This part closes the underside, the sloping front and the foot of the stern of a beach robot's sealed hull; 40 are needed a year. With x rearward from the front of the tracks and z up from the sand, two side plates stand 778 mm apart. Their straight edges meet at (-18, 48) in front and (961, 48) behind; the front rises at 42 degrees, the stern leans forward 22 degrees from upright, and the plates will follow the corner radii chosen here. The deck sheet ends at (304, 338) and (944, 90). A sensor bar is held by two M5 screws at (171.5, 219), 35 mm either side of the centre, and an M16 cable gland sits on the centre line at (283, 319). The floor carries a 15.5 kg battery. It stands between two lengthwise bars, 15 mm high and 355 mm apart, which run 510 mm from one 30 mm high cross rib to the other; bars and ribs are welded to the floor inside. The hull must keep out salt water and sand to IP65.

One sheet can cover floor, nose and stern foot, so no cross seam has to lie on a lower corner. I use 3 mm 5052-H32, which folds, welds and stands salt air. Between the bars and ribs, a field of 355 x 510 mm, it sags 1.6 mm at most under the battery's 152 N, reckoned as a point load on a plate with hinged edges, so 3 mm is enough.

The front corner turns through 138 degrees. It is rolled to 48 mm outside, so the nose rides up on sand instead of cutting in. The stern corner is an ordinary brake fold of 4 mm inside radius. Beyond both corners the sheet runs on as a flat, and it meets the deck there edge to edge, where a butt weld is easy to fit.

The width is 778 mm, to fit between the side plates. The two sensor holes are 6.4 mm, for blind clinch nuts that keep the M5 threads closed to the inside. The gland hole is 16.3 mm. All three are laser-cut before bending and lie on the straight part of the slope, clear of the roll. At 40 a year this needs no press tool.

The part in CadQuery (millimetres):

```python
"""Hull belly."""

import math
import cadquery as cq

SIDES = (-1, 1)  # left, right; a size named *_W is a distance from the centre plane
PLATE = 6
SKIN = 3
BEND_R = 4  # inside radius of plain bends
HULL_W = 395
INNER_W = HULL_W - PLATE
FLOOR_Z, DECK_Z, NOSE_X, NOSE_R, GLACIS, STERN_X, STERN = 48, 368, 107, 48, 42, 832, 22
SEAM = 45  # from a corner to the butt weld
CLINCH_HOLE = 6.4
CAMERA_U = 104
GLAND_U = 280
GLAND_HOLE = 16.3
SENSOR_FOOT = 36
SONAR_W = 70


def polar(length, angle, start=(0, 0)):
    return start[0] + length * math.cos(math.radians(angle)), start[1] + length * math.sin(math.radians(angle))


def tan(angle):
    return math.tan(math.radians(angle))


def sloped(at, angle):
    """A frame at (x, z) whose x axis rises by the angle."""
    (xx, xz), (nx, nz) = polar(1, angle), polar(1, angle + 90)
    return cq.Plane(origin=(at[0], 0, at[1]), xDir=(xx, 0, xz), normal=(nx, 0, nz))


NOSE = polar(NOSE_R, 90 + GLACIS, (NOSE_X, FLOOR_Z + NOSE_R))
BOW, KNEE = ((NOSE[0] + (z - NOSE[1]) / tan(GLACIS), z) for z in (FLOOR_Z, DECK_Z))
STERN_FOOT = (STERN_X + (DECK_Z - FLOOR_Z) * tan(STERN), FLOOR_Z)
ON_GLACIS = sloped(NOSE, GLACIS)


def heading(a, b):
    return math.degrees(math.atan2(b[1] - a[1], b[0] - a[0]))


BELLY = [polar(-SEAM, GLACIS, KNEE), BOW, STERN_FOOT, polar(SEAM, 90 + STERN, STERN_FOOT)], [NOSE_R - SKIN, BEND_R], SKIN


def folds(path, radii, thickness):
    """Each bend of a sheet: centre, heading before it, turn (left is positive), radius of the path's face."""
    found = []
    for a, b, c, inside in zip(path, path[1:], path[2:], radii):
        before = heading(a, b)
        turn = (heading(b, c) - before + 180) % 360 - 180
        radius = inside + thickness * (turn > 0)
        start = polar(-radius * tan(abs(turn) / 2), before, b)
        found.append((polar(radius, before + math.copysign(90, turn), start), before, turn, radius))
    return found


def sheet_section(path, radii, thickness):
    """The section of a bent sheet, in the XZ plane."""
    bends, faces = folds(path, radii, thickness), []
    for off in (0, thickness):
        points = [polar(off, heading(*path[:2]) + 90, path[0])]
        for centre, before, turn, radius in bends:
            way = math.copysign(1, turn)
            points += [polar(radius - way * off, before - way * 90 + turn * f, centre) for f in (0, 0.5, 1)]
        points.append(polar(off, heading(*path[-2:]) + 90, path[-1]))
        faces.append(points)

    # out along one face of the sheet, back along the other
    out, back = faces[0], faces[1][::-1]
    section = cq.Workplane("XZ").moveTo(*out[0])
    for points in (out, back):
        if points is back:
            section = section.lineTo(*points[0])
        for i in range(1, len(points) - 1, 3):
            section = section.lineTo(*points[i]).threePointArc(points[i + 1], points[i + 2])
        section = section.lineTo(*points[-1])
    return section.close()


SENSOR_SCREWS = [(CAMERA_U + SENSOR_FOOT - 10, side * SONAR_W / 2) for side in SIDES]

holes = (
    cq.Workplane(ON_GLACIS)
    .pushPoints(SENSOR_SCREWS)
    .circle(CLINCH_HOLE / 2)
    .pushPoints([(GLAND_U, 0)])
    .circle(GLAND_HOLE / 2)
    .extrude(-SKIN)
)

belly = sheet_section(*BELLY).extrude(INNER_W, both=True).cut(holes)

result = belly
```
